Each outer wing panel of a drone slides onto the centre wing and is pinned there. This piece stays in the panel and carries the bending. Distances are from the panel's root face.

- Inboard: a spar with a 40.00 mm honed bore, 238 mm deep. A 6 mm lock pin crosses it vertically, 142 mm in, through 6.1 mm holes.
- Outboard: it is bonded in 40.15 mm holes of ribs at 0, 240 and 480 mm.
- A 25 mm tube, held by centring rings, lies inside it from 230 mm outwards and takes over the bending by 490 mm.
- Load: 500 N m at the root face, at 3 g.
- It is pulled and refitted often, by hand, in dust; it must not seize.
- 24 a year.

The bores fix the outside at 40 mm, which leaves wall and material. A 2 mm wall has a section modulus of 2,161 mm³, so 500 N m gives 232 MPa. In 7075-T6 that is under half of the yield, and the 36 mm bore has room for the inner tube and its rings.

It is sawn from drawn tube, 725 mm long: 235 mm plug into the spar and 490 mm stay in the panel. Over 235 mm the bending becomes a pair of forces of about 2.1 kN.

The plugged end is ground to 39.87 mm. A hard anodised coat 0.05 mm thick grows outwards by half of that all round and brings it to 39.92 mm, which leaves 0.08 mm of play. Grinding and coat leave about 1.9 mm of metal in the wall there, so the stress at the root face is about 246 MPa, still under half of the yield of 503 MPa. Its first 8 mm taper by 0.4 mm on the radius, so that it finds the bore. Hard anodising keeps aluminium from galling on aluminium. The pin's hole is 6.2 mm, a little wider than the spar's, so the pin still enters when the two don't line up exactly.

The part in build123d (millimetres):

```python
"""Joiner. z runs outboard from the plugged end, so the panel's root face lies at z = 235; y is vertical.
PANEL_X, JOINER_SPAN and WING_PIN_X are counted from the aircraft's middle."""

from build123d import *

PANEL_X = 720
JOINER = (40, 2)
SLIP, LEAD_IN = 0.08, (0.4, 8)  # where tubes plug together, the bore is honed to size and the spigot, once anodised, is this much under it, with a tapered nose
JOINER_SPAN = (485, 1210)
WING_PIN_X = 578
INNER_HOLE = 6.2


def facing(point, way, x_dir=None):
    """A place whose z points along way."""
    return Location(Plane(point, x_dir=x_dir, z_dir=way))


def turned(outline):
    """A round piece about z from its outline of radii and heights."""
    with BuildPart() as part:
        with BuildSketch(Plane.XZ):
            with BuildLine():
                Polyline(*outline, close=True)
            make_face()
        revolve(axis=Axis.Z)
    return part.part


def spigot_line(section, reach):
    """Radii and heights of a tube's ground end."""
    r = (section[0] - SLIP) / 2
    return [(r - LEAD_IN[0], 0), (r, LEAD_IN[1]), (r, reach)]


def spigot_tube(section, length, reach):
    r, bore = section[0] / 2, section[0] / 2 - section[1]
    return turned([(bore, 0), *spigot_line(section, reach), (r, reach), (r, length), (bore, length)])


JOINER_IN = PANEL_X - JOINER_SPAN[0]
blank = spigot_tube(JOINER, JOINER_SPAN[1] - JOINER_SPAN[0], JOINER_IN)
spots = [WING_PIN_X - JOINER_SPAN[0]]
way = (0, 1, 0)
hole = INNER_HOLE

with BuildPart() as part:
    add(blank)
    with Locations(*[facing((0, 0, z), way) for z in spots]):
        Hole(hole / 2)

result = part.part
```
